A hand valve needs a marker that rises into view above its knob when open and drops below the knob's top when shut. It stands on the end of a stem that moves straight down 5.1 mm to shut; from that end face, in the open position, the stem has an M6 hole 14 mm deep, the knob's top is at 6.7 mm, and a clear cap closes the space at 11.4 mm, with a bore that narrows to 12.6 mm. There is no load beyond its own fixing, acid fumes may be present at up to 60 °C, and the yearly need is 5,000.

The length is nearly settled by the two positions. At 11 mm it stays 0.4 mm under the cap when open and shows 4.3 mm above the knob. When shut, the knob's top is 11.8 mm above the stem's end, so the marker is 0.8 mm below it and cannot be seen from the side.

A diameter of 12 mm fills the cap's bore, with 0.3 mm of room on each side at its narrowest. The marker therefore shows as a broad band.

Red PP stands the fumes and is coloured right through, so no paint can flake. The shape is plain and round, so it is turned from rod, with a 12 mm M6 peg that has a relief at the shoulder and seats flat on the stem. The top edge is rounded by 0.5 mm.

The model, in build123d:

```python
"""Indicator."""

from build123d import *

INDICATOR_D, INDICATOR_L = 12, 11
PEG_D = 6
PEG_PITCH = 1
PEG_L = 12


def profile(*corners):
    """A sketch in the XZ plane through corners (x, z), or (x, z, radius) where one is rounded."""
    with BuildSketch(Plane.XZ) as sketch:
        Polygon(*[c[:2] for c in corners], align=None)
        for x, z, radius in (c for c in corners if len(c) == 3):
            fillet(sketch.vertices().sort_by_distance((x, z, 0))[0], radius)
    return sketch.sketch


def stud(d, pitch, start, end):
    """Corners of an outside thread: a relief at the shoulder and a chamfer at the tip."""
    depth = round(0.65 * pitch, 1)
    root, relief = d / 2 - depth, start + 1.5 * pitch
    return [(root, start), (root, relief), (d / 2, relief + depth), (d / 2, end - depth), (root, end)]


with BuildPart() as indicator:
    revolve(profile((0, INDICATOR_L), (INDICATOR_D / 2, INDICATOR_L, 0.5), (INDICATOR_D / 2, 0),
                    *[(r, -z) for r, z in stud(PEG_D, PEG_PITCH, 0, PEG_L)], (0, -PEG_L)))

result = indicator.part
```
